- Holds a spring down on a floating heat sink, and limits the sink's lift in a shock.
- Datum: z = 0 on top of a fixed steel standoff, 4.35 mm across, tapped M2 x 0.4 and free to 3.5 mm deep.
- Sink floor: top face at z = 1.3, with a 3.0 mm hole. It must move freely, but lift no more than 0.5 mm.
- Spring: 4.9 mm outside, 3.7 mm bore, standing on that floor. Its upper end must sit at z = 7.8, whatever the tightening torque. It pushes up with 16 N, or 17 N with the sink lifted.
- Pocket round the spring: 8.4 x 10 mm.
- Nothing above z = 9.9.
- Driven from above with a PH1 bit at 0.2 N·m.
- Dry server air.
- 300,000 a year, six to a card.

The spring's length must not depend on torque, so a shoulder seats on the standoff and the shank fixes the flange at z = 7.8.

The shank has two diameters. The lower 2.7 mm passes the sink's hole with 0.15 mm play all round. At z = 1.7 it steps to 3.4 mm, which cannot enter the hole, so the sink stops after 0.4 mm. The thick part also guides the spring, again with 0.15 mm play.

A 6 mm flange covers the spring. The head ends at z = 9.6, with a cross recess 1.1 mm deep.

Turning from 6 mm bar would cut away over two thirds of the metal. At 300,000 a year the screw is cold formed from 23MnB4, and its M2 thread is rolled. A relief of 1.5 mm diameter under the shoulder lets it seat fully. That is the weakest section: 0.2 N·m twists it to about 300 MPa, so the screw is hardened to class 10.9, which yields in shear near 540 MPa. Nickel plating protects it.

The part in CadQuery (millimetres):

```python
"""Shoulder screw."""

import cadquery as cq

CHIP_H = 3
PAD_T = 1
PAD_SQUEEZE = 0.2
SINK_LIFT = CHIP_H + PAD_T - PAD_SQUEEZE
FLOOR_T = 2
STANDOFF_H = 4.5
M2 = 2
SHANK_D, SHANK_L, THREAD_L, UNDERCUT_D, UNDERCUT_L = 2.7, 7.8, 3, 1.5, 0.5
GUIDE_D, FLOAT = 3.4, 0.4
GUIDE_Z = SINK_LIFT + FLOOR_T + FLOAT - STANDOFF_H
WASHER_D, WASHER_T, HEAD_D, HEAD_H, HEAD_R = 6, 0.5, 3.7, 1.3, 0.6
RECESS_L, RECESS_W, RECESS_DEPTH = 2.2, 0.6, 1.1  # for an ISO 8764 PH1 bit; the wings end upright
CORE_D0, CORE_D1 = 1, 1.3  # the cone in the recess's middle, in which the bit's core seats

# z = 0 is the screw's shoulder
top = SHANK_L + WASHER_T + HEAD_H

head = (
    cq.Workplane("XY", origin=(0, 0, SHANK_L))
    .circle(WASHER_D / 2)
    .extrude(WASHER_T)
    .faces(">Z")
    .workplane()
    .circle(HEAD_D / 2)
    .extrude(HEAD_H)
    .edges("%CIRCLE and (not >Z)")
    .fillet(0.2)
    .edges(">Z")
    .fillet(HEAD_R)
)

# a cross recess
floor = cq.Workplane("XY", origin=(0, 0, top - RECESS_DEPTH))
recess = (
    floor.box(RECESS_L, RECESS_W, RECESS_DEPTH, centered=(True, True, False))
    .union(floor.box(RECESS_W, RECESS_L, RECESS_DEPTH, centered=(True, True, False)))
    .union(
        cq.Workplane(
            obj=cq.Solid.makeCone(
                CORE_D0 / 2, CORE_D1 / 2, RECESS_DEPTH, pnt=cq.Vector(0, 0, top - RECESS_DEPTH)
            )
        )
    )
)

screw = (
    cq.Workplane("XY", origin=(0, 0, -THREAD_L))
    .circle(M2 / 2)
    .extrude(THREAD_L - UNDERCUT_L)
    .edges("<Z")
    .fillet(0.2)
    .faces(">Z")
    .workplane()
    .circle(UNDERCUT_D / 2)
    .extrude(UNDERCUT_L)
    .faces(">Z")
    .workplane()
    .circle(SHANK_D / 2)
    .extrude(GUIDE_Z)
    .faces(">Z")
    .workplane()
    .circle(GUIDE_D / 2)
    .extrude(SHANK_L - GUIDE_Z)
    .union(head)
    .cut(recess)
)

result = screw
```
